A right robot thumb swings on a worm wheel under a domed nylon base. The base is open on top, so that the wheel can be greased and its square lined up with the shaft. This part closes the opening.

From the middle of the swing axis, X along it toward the wrist, Y outward and Z up:
- The base offers a flat ledge at z = 3.5. The opening lies inward of a seam at y = 2.2, on the fingers' side of a line from (12.2, 1.5) to (-1, -17). The base's edges stand 0.1 mm outside these lines.
- Below the ledge at (-7, -11.8), the base has a 2.4 mm hole, and the metal housing under it an M2 thread that starts at z = -1.5.
- The wheel, radius 8.4, and two housing cheeks, radius 5, rise through the opening.
- The thumb's yoke sweeps over the dome at 15.7 mm from the centre, from level to upright.
- The outside should continue the base's.
- It must come off for greasing without marking the base.
- 20 a year.

The outside is a free curve that runs on from the base across the slanting seam and stays clear of the yoke, which sintered PA12 gives without a tool. Over the wheel it is hollowed to a radius of 8.8 mm, 0.4 clear of the teeth, and about 5 mm of nylon remains above.

At its edge along the straight seam the base's dome has a radius of √(13.8² - 2.3²) = 13.6 mm. The cover's first section has 13.7 mm, so the two meet within 0.1 mm; at 14.8 mm, about as wide as the sections behind it, the cover would stand 1.2 mm proud. The base carries the same curve beyond the slanting seam. Its designer is asked to bring both half axes of the first section there from 14.8 to 13.7 mm too, or the base would stand about 1 mm proud of the cover where that seam begins.

One M2 x 10 screw holds it. Its head sits in a 4.3 mm counterbore at z = 5.5, with 2 mm of cover under it. It passes 5 mm of base and takes 3 mm of thread in the housing, so the same screw clamps the base as well.

The edge is set 0.15 mm back from the seam, so that two sintered faces don't bind. A cover that fits this closely is hard to grip, so a slot 0.9 mm wide near its edge takes a thin blade to lift it by. The slot lies midway between the screw's counterbore and the cover's edge, with 0.9 mm of nylon on both sides. Only 0.35 mm nearer to the screw, 0.56 mm would stand between slot and counterbore, which is too thin to sinter soundly and bear the blade.

The part in CadQuery (millimetres):

```python
"""Right base cover."""

import math
import cadquery as cq

M2_CLEAR = 2.2
M2_HEAD = 4.3
RIM_R = 8.4
HOUSING_W = 19
HOUSING_TOP = -1.5
WINDOW_W = 12.8
POST = (7, -11.8)
DOME_R = 13.8
BUMP_R = 15
BUMP_STEP = 2
BASE_HALF = 12.2
BASE_PLAN = [(-12.2, 6.5), (-12.2, -6.8), (1, -18), (9, -16.5), (15.5, -11), (12.2, -7.5), (12.2, 6.5), (7.2, 12.6), (-7.2, 12.6)]  # along the axis, outward
BUMP_ROWS = [(BUMP_STEP, 0, 0, 13.7, 13.7), (-4, -0.3, -1.3, 14.3, 14.9), (-11, -1.9, -3.9, 14.3, 14), (-18.5, -4.5, -7, 14.9, 13)]  # outward, centre and half axes; the first meets the dome
BASE_SEAM, COVER_Z = [(-12.2, 1.5), (1, -17)], 3.5
COVER_SLOT = ((-10.23, -13.67), (-11.83, -12.32), 0.9)  # middle, end and width of the slot that a blade lifts the cover by, midway between counterbore and edge
SWING_CHEEK_R = 5

COVER_SCREW = (-POST[0], POST[1])  # a sunk screw holds the cover
COVER_SCREW_SEAT = HOUSING_TOP + 7


def thumb_hood():
    """The upper half of the thumb base's hood, in the right swing drive's frame: a dome for the yoke, and a wedge toward the palm."""
    plan = cq.Workplane("XY").polyline([(-s, r) for s, r in BASE_PLAN]).close().extrude(2 * BUMP_R)
    rows = [
        cq.Workplane(cq.Plane((x, y, z), (0, 0, -1), (0, 1, 0))).ellipse(b, a).val()
        for y, x, z, a, b in BUMP_ROWS
    ]
    bump = cq.Workplane(obj=cq.Solid.makeLoft(rows)).intersect(plan)
    dome = (
        cq.Workplane("XY")
        .sphere(DOME_R)
        .rotate((0, 0, 0), (0, 1, 0), 90)
        .intersect(cq.Workplane("XY").box(2 * BASE_HALF, 2 * BUMP_R, 2 * BUMP_R, centered=(True, False, False)))
    )
    cheeks = cq.Workplane("YZ").circle(SWING_CHEEK_R + 0.3).extrude(HOUSING_W / 2 + 0.3, both=True)
    wheel = cq.Workplane("YZ").circle(RIM_R + 0.4).extrude(WINDOW_W / 2, both=True)
    return dome.union(bump).cut(cheeks.union(wheel))


def cover_room(play):
    """What the cover takes of the hood: its top, beyond the seam."""
    (s0, r0), (s1, r1) = BASE_SEAM
    return (
        cq.Workplane("XY", origin=(0, 0, COVER_Z))
        .polyline([
            (-s0, r0), (-s1, r1), (-s1, -2 * BUMP_R), (-2 * BUMP_R, -2 * BUMP_R),
            (-2 * BUMP_R, BUMP_STEP + 0.2), (-s0, BUMP_STEP + 0.2),
        ])
        .close()
        .offset2D(play, "intersection")
        .extrude(BUMP_R)
    )


hood, room = thumb_hood(), cover_room(-0.15)
(slot_x, slot_y), (end_x, end_y), slot_w = COVER_SLOT
slot_l = 2 * math.hypot(end_x - slot_x, end_y - slot_y) + slot_w
slot_angle = math.degrees(math.atan2(end_y - slot_y, end_x - slot_x))

cover = (
    hood.intersect(room)
    .copyWorkplane(cq.Workplane("XY", origin=(0, 0, BUMP_R)))
    .pushPoints([COVER_SCREW])
    .cboreHole(M2_CLEAR + 0.2, M2_HEAD, BUMP_R - COVER_SCREW_SEAT)
    .copyWorkplane(cq.Workplane("XY", origin=(0, 0, COVER_Z + 1.2)))
    .pushPoints([(slot_x, slot_y)])
    .slot2D(slot_l, slot_w, slot_angle)
    .cutBlind(BUMP_R)
)

result = cover
```
